Beside the rear wheel of a tracked mower, the track beam hangs off an upright side wall. A stiffener is needed in the corner between them.

The datum is the line where the wall's outer face meets the level of the beam's top.

- The wall is 5 mm steel and rises from the datum.
- The level top runs outward: a 25 mm square tube first, then the beam's 4 mm top, whose edge is bent down with an 8 mm outside radius.
- A wheel turns through a window in that top, which starts 69 mm from the wall.
- When the machine climbs, the rear wheel carries 981 N, 85 mm out from the wall.
- Mud and wet grass collect here.
- Two per machine, 2,400 a year, welded by hand.

The corner must resist 981 × 0.085 = 83 N·m. A triangular plate does this with the least steel, laser-cut from 4 mm S235 and welded along both edges.

The wheel window sets the reach. At 64 mm the gusset crosses the tube, lands 39 mm onto the beam and stops 5 mm short of the window. It rises 33 mm up the wall. Taken alone at the wall, without help from the tube's own welds, its section gives 83,400 / (4 × 33² / 6) = 115 MPa, about half of yield. The plate tapers faster than the moment falls, so it is worse off where it bridges the beam's rounded edge and meets the flat top, 25 + 8 = 33 mm out. There the plate is 19 mm high and carries 981 × 52 = 51,000 N·mm. That gives 51,000 / (4 × 19² / 6) = 212 MPa, 90% of yield, which still holds, but with little to spare. Farther out the beam's top shares the load.

Both tips end in a 4 mm blunt edge. A sharp point would melt away under a hand-held torch, just where the weld should run round the end. The plate has no hand, so one piece fits left and right.

The model, in build123d:

```python
"""Small gusset."""

from build123d import *

GUSSET_T = 4
SMALL_GUSSET = (64, 33)
GUSSET_TOE = 4


def rounded(corners):
    """A polygon of (x, y, radius) corners."""
    with BuildSketch() as face:
        with BuildLine():
            Polyline(*[c[:2] for c in corners], close=True)
        make_face()
        for x, y, r in corners:
            if r:
                fillet(face.vertices().sort_by_distance((x, y, 0))[0], r)
    return face.sketch


def gusset_outline(reach, height):
    return rounded([(0, 0, 0), (reach, 0, 0), (reach, GUSSET_TOE, 0), (GUSSET_TOE, height, 0), (0, height, 0)])


with BuildPart() as gusset:
    extrude(gusset_outline(*SMALL_GUSSET), GUSSET_T)

result = gusset.part
```
